Two million covers a year join syringes to disc filters, spread the sample over the membrane, and catch it if the plunger is drawn back. Measured up from the membrane's underside, the clear polycarbonate base offers a rim of radii 14.6 to 15.55 mm, its top at +0.75 with a pointed 0.3 mm ridge, and a ledge outside it at +0.1; the membrane is 0.12 mm thick, must stay open to radius 13.5, and needs its edge pressed by about 30 %; a band moulded on later grips radius 16.0 up to +1.95, then radius 14.0 up to +2.65, where its tool shuts off. The syringe needs an ISO 80369-7 female lock (mouth 4.270 to 4.315 mm, 6 % taper; two-start thread 7.73 to 7.83 mm, lead 5 mm), the liquid must be visible, and the part sees 21 bar in proof and 121 °C in one autoclaving.

Clear polycarbonate shows the liquid, bears the autoclave and welds to the base. The part is injection moulded: a taper pin forms the socket without a seam, and an insert round it forms the thread and unscrews, as a pair of jaws would catch on ridges this steep.

The skirt slides over the rim with 0.05 mm of play and lands on the ledge. That stop leaves 0.084 mm for the membrane, a 30 % squeeze. Between the pressing land and the rim, a round-topped trap 0.3 mm wide takes spare melt from the ridge.

At 21 bar the disc bends most toward its middle, so it grows from 2.1 mm at the edge to 2.9 mm at the hub. Ten ribs stand 0.13 mm above the membrane to catch it. Every second one stops at 4.2 mm radius, which leaves the middle open for the sample to spread.

The socket's mouth is 4.29 mm and its depth 9.8 mm, part of it sunk through the disc. The thread measures 7.8 mm and starts inside the roof.

CAD program (FreeCAD, mm):

```python
"""Inlet half, socket up. The origin is on the axis, 0.6 mm above the membrane's underside."""

from math import radians, sin, tan

import FreeCAD as App
import Part
from FreeCAD import Vector

HEIGHT = 26
OUTLET_L = 15.8
INLET_L = HEIGHT - OUTLET_L
DRAFT = tan(radians(2))
MEMBRANE_T = 0.12
OPEN_R = 13.5  # 5.7 cm2 of filter area
SEAT_Z = -0.6
SEAT_R = 14.6
CLAMP_R = 14.3  # the inlet half's land reaches this far
SQUEEZE = 0.3  # and takes this share of the membrane's thickness
CLAMP_Z = SEAT_Z + (1 - SQUEEZE) * MEMBRANE_T
RING_H = 4.5
RING_OPEN_R = 14
LIP_T = 0.9
LIP_PROUD = 0.2  # above the halves' shoulders
FLANGE_R, FLANGE_BLEND = 16, 0.3
FLANGE_Z = RING_H / 2 - LIP_T
SHOULDER_Z = RING_H / 2 - LIP_PROUD
RIM_R = 15.55
RIM_Z = 0.15
SKIRT_PLAY = 0.05
STOP_Z = -0.5  # the skirt lands here, which ends the weld and sets the membrane's squeeze
WELD_Z = RIM_Z + 0.05  # the melt of the base's ridge covers the rim up to here
TRAP_Z, TRAP_BLEND = 0.55, 0.14  # flash trap; its round top keeps the notch away from the weld
EAVES_T, ROOF_T = 2.1, 2.9  # at its edge, at the hub
CEILING_BLEND = 0.7
ROOF_R = 13  # where the conical roof meets the flat shoulder
PAD_R, PAD_Z, PAD_STEP = 7, 2.8, 0.08  # round seam of the thread's insert in the mould
HUB_Z = 3.3  # where the roof meets the hub
CEILING_Z = HUB_Z - ROOF_T
RIBS, RIB_ANGLE = 10, 21  # long and short in turn
RIB_W, RIB_DRAFT = 1.5, 15
RIB_Z = SEAT_Z + 0.25  # clear of the membrane
RIB_NOSES = (2.4, 4.2)  # radii at which they end
TAPER = 0.06
SOCKET_D, SOCKET_LEAD_IN = 4.29, 0.25
HUB_D, HUB_BLEND = 6.5, 0.8
THREAD_D, THREAD_LEAD, THREAD_STARTS = 7.8, 5, 2
THREAD_CREST, THREAD_FLANK = 0.45, 28
THREAD_ROOT_D = HUB_D - 0.2  # inside the hub's wall
THREAD_Z, THREAD_ANGLE = 2, -35  # the ridges begin inside the roof, and rise out of it
OVERCUT = 3  # the hub and the thread are made too long, and cut off at the socket's face

AXIS = Vector(0, 0, 1)


def turned(points, blends):
    """Solid of revolution with this outline (r, z); blends gives the radii of its rounded corners."""
    corners = [Vector(r, 0, z) for r, z in points]
    edges = []
    starts, arcs, ends = [], [], []
    for i, corner in enumerate(corners):
        blend = blends.get(points[i], 0)
        if not blend:
            starts.append(corner)
            arcs.append(None)
            ends.append(corner)
            continue
        back = (corners[i - 1] - corner).normalize()
        ahead = (corners[(i + 1) % len(corners)] - corner).normalize()
        half_angle = back.getAngle(ahead) / 2
        start = corner + back * (blend / tan(half_angle))
        end = corner + ahead * (blend / tan(half_angle))
        middle = corner + (back + ahead).normalize() * (blend / sin(half_angle) - blend)
        starts.append(start)
        arcs.append(Part.Arc(start, middle, end).toShape())
        ends.append(end)
    for i, arc in enumerate(arcs):
        edges.append(Part.makeLine(ends[i - 1], starts[i]))
        if arc:
            edges.append(arc)
    return Part.Face(Part.Wire(edges)).revolve(Vector(0, 0, 0), AXIS, 360)


def rib(nose):
    """Rib along x, from its round nose into the clamping land."""
    sections = []
    for z in (RIB_Z, FLANGE_Z):
        r = RIB_W / 2 + (z - RIB_Z) * tan(radians(RIB_DRAFT))
        x = nose + RIB_W / 2
        a, b = Vector(x, -r, z), Vector(x, r, z)
        arc = Part.Arc(a, Vector(x - r, 0, z), b).toShape()
        sides = Part.makePolygon([b, Vector(OPEN_R, r, z), Vector(OPEN_R, -r, z), a])
        sections.append(Part.Wire([arc] + sides.Edges))
    return Part.makeLoft(sections, True, True)


def thread_ridge():
    """One start of the Luer lock thread, which runs out through the socket's face."""
    root_r, crest_r = THREAD_ROOT_D / 2, THREAD_D / 2
    root_w = THREAD_CREST + 2 * (crest_r - root_r) * tan(radians(THREAD_FLANK))
    path = Part.makeHelix(THREAD_LEAD, INLET_L + root_w - THREAD_Z, root_r)
    profile = Part.makePolygon([
        Vector(root_r, 0, -root_w / 2),
        Vector(crest_r, 0, -THREAD_CREST / 2),
        Vector(crest_r, 0, THREAD_CREST / 2),
        Vector(root_r, 0, root_w / 2),
        Vector(root_r, 0, -root_w / 2),
    ])
    ridge = Part.Wire(path).makePipeShell([profile], True, True)
    return ridge.translated(Vector(0, 0, THREAD_Z))


# Outline (r, z) that the half shares with the ring, from the joint to the shoulder
ring_seat = [
    (FLANGE_R, STOP_Z),
    (FLANGE_R + DRAFT * (FLANGE_Z - STOP_Z), FLANGE_Z),
    (RING_OPEN_R + DRAFT * (SHOULDER_Z - FLANGE_Z), FLANGE_Z),
    (RING_OPEN_R, SHOULDER_Z),
]
skirt_r = RIM_R + SKIRT_PLAY
trap_top = [(CLAMP_R, TRAP_Z), (SEAT_R, TRAP_Z)]
hub_foot = (HUB_D / 2, HUB_Z)
mouth = (SOCKET_D / 2, INLET_L)
eaves = (ROOF_R, SHOULDER_Z - EAVES_T)

# Clamping land, flash trap, skirt, flange, roof and hub
half = turned(
    [
        (OPEN_R, CLAMP_Z), (CLAMP_R, CLAMP_Z), *trap_top, (SEAT_R, WELD_Z), (skirt_r, WELD_Z), (skirt_r, STOP_Z), *ring_seat,
        (ROOF_R, SHOULDER_Z), (PAD_R, PAD_Z - PAD_STEP), (PAD_R, PAD_Z), hub_foot, (HUB_D / 2, INLET_L + OVERCUT),
        (0, INLET_L + OVERCUT), (0, CEILING_Z), (HUB_D / 2, CEILING_Z), eaves,
    ],
    {
        trap_top[0]: TRAP_BLEND,
        trap_top[1]: TRAP_BLEND,
        ring_seat[2]: FLANGE_BLEND,
        hub_foot: HUB_BLEND,
        eaves: CEILING_BLEND,
    },
)

# Ribs under the roof
additions = []
for k, nose in enumerate(RIB_NOSES):
    for i in range(RIBS // 2):
        angle = RIB_ANGLE + (k + 2 * i) * 360 / RIBS
        additions.append(rib(nose).rotated(Vector(0, 0, 0), AXIS, angle))

# Thread
for i in range(THREAD_STARTS):
    angle = THREAD_ANGLE + i * 360 / THREAD_STARTS
    additions.append(thread_ridge().rotated(Vector(0, 0, 0), AXIS, angle))
half = half.fuse(additions)

# Socket and its face
socket_z = CEILING_Z - OVERCUT
socket = turned(
    [
        (0, socket_z), ((SOCKET_D - TAPER * (INLET_L - socket_z)) / 2, socket_z), mouth,
        (THREAD_D, INLET_L), (THREAD_D, INLET_L + 2 * OVERCUT), (0, INLET_L + 2 * OVERCUT),
    ],
    {mouth: SOCKET_LEAD_IN},
)

result = half.cut(socket)
Part.show(result)
```
